- Job: lower half of the clamp that holds a drone's arm in its hub.
- Datum: the arm tube's axis, at the clamp's middle; x outward, z up.
- Arm: 40 mm tube, h9, lying along x.
- Upper half: meets this part on one side only, 0.5 mm below the axis. Its four M5 screws come down at (±23, ±25.5) and end 11 mm below the axis.
- Hub plate: its top face is 30 mm below the axis. Four M5 screws come up through it at the same positions and reach 13 mm above that face.
- Room: hub wall 33 mm outward of the middle; wall posts begin 49 mm to each side.
- Load: 285 N of rotor lift, 990 mm outward of the middle.
- Outdoors, with vibration.
- Quantity: 360 a year.

Lift at the arm's end levers the tube's inner end down onto this half. I hold the tube on two saddles centred 46 mm apart, so the inner one takes 285 x 967 / 46 = 6.0 kN. On a saddle 14 mm long and 40 mm across, that is 11 MPa, and 6061 is ample.

The block is 60 x 64 mm and 29.5 mm high. Between the saddles both sides are pocketed, which leaves a spine 16 mm wide with 10 mm of metal under the tube. The 5.5 mm corner radii let an ordinary cutter clear the pockets.

Each of the four holes is tapped M5 right through and serves a screw from either end. The upper screw has 10.5 mm of thread, the lower one 13 mm, and 6 mm stays between their tips. The part is milled from bar, because the bore and faces need machining anyway.

The part in FreeCAD (millimetres):

```python
"""Root base, drawn upside down: z points down from the tube's axis to the hub plate, x still outward."""

import FreeCAD as App
import Part
from FreeCAD import Vector

TUBE_D = 40
LEAD_IN = 0.5
SPLIT = 0.5  # this half stops this short of the tube's axis
PLATE_IN = 30  # the inner face of each plate
CLAMP_L = 60
CLAMP_W = 64
CLAMP_SADDLE, CLAMP_SPINE, CLAMP_FILLET = 14, 16, 5.5
CLAMP_SCREWS = [(x, y) for x in (-23, 23) for y in (-25.5, 25.5)]  # cap to base


def bore(d, depth, lead=LEAD_IN):
    """A flat-bottomed bore down from z = 0, with its lead-in."""
    hole = Part.makeCylinder(d / 2, depth, Vector(0, 0, -depth))
    return hole.fuse(Part.makeCone(d / 2, d / 2 + lead, lead, Vector(0, 0, -lead)))


screw_hole = 5
foot = SPLIT
height = PLATE_IN - foot

half = Part.makeBox(CLAMP_L, CLAMP_W, height, Vector(-CLAMP_L / 2, -CLAMP_W / 2, foot))

cuts = []
notch_l = CLAMP_L - 2 * CLAMP_SADDLE
notch_w = CLAMP_W - CLAMP_SPINE
for y in (CLAMP_W / 2, -CLAMP_W / 2):
    notch = Part.makeBox(notch_l, notch_w, height, Vector(-notch_l / 2, y - notch_w / 2, foot))
    upright = [e for e in notch.Edges if e.BoundBox.ZLength > height / 2]
    cuts.append(notch.makeFillet(CLAMP_FILLET, upright))

tube = bore(TUBE_D, CLAMP_L)
tube.Placement = App.Placement(Vector(CLAMP_L / 2, 0, 0), App.Rotation(Vector(0, 1, 0), 90))
cuts.append(tube)

for x, y in CLAMP_SCREWS:
    cuts.append(Part.makeCylinder(screw_hole / 2, PLATE_IN + 1, Vector(x, y, 0)))

for tool in cuts:
    half = half.cut(tool)

result = half.removeSplitter()
Part.show(result)
```
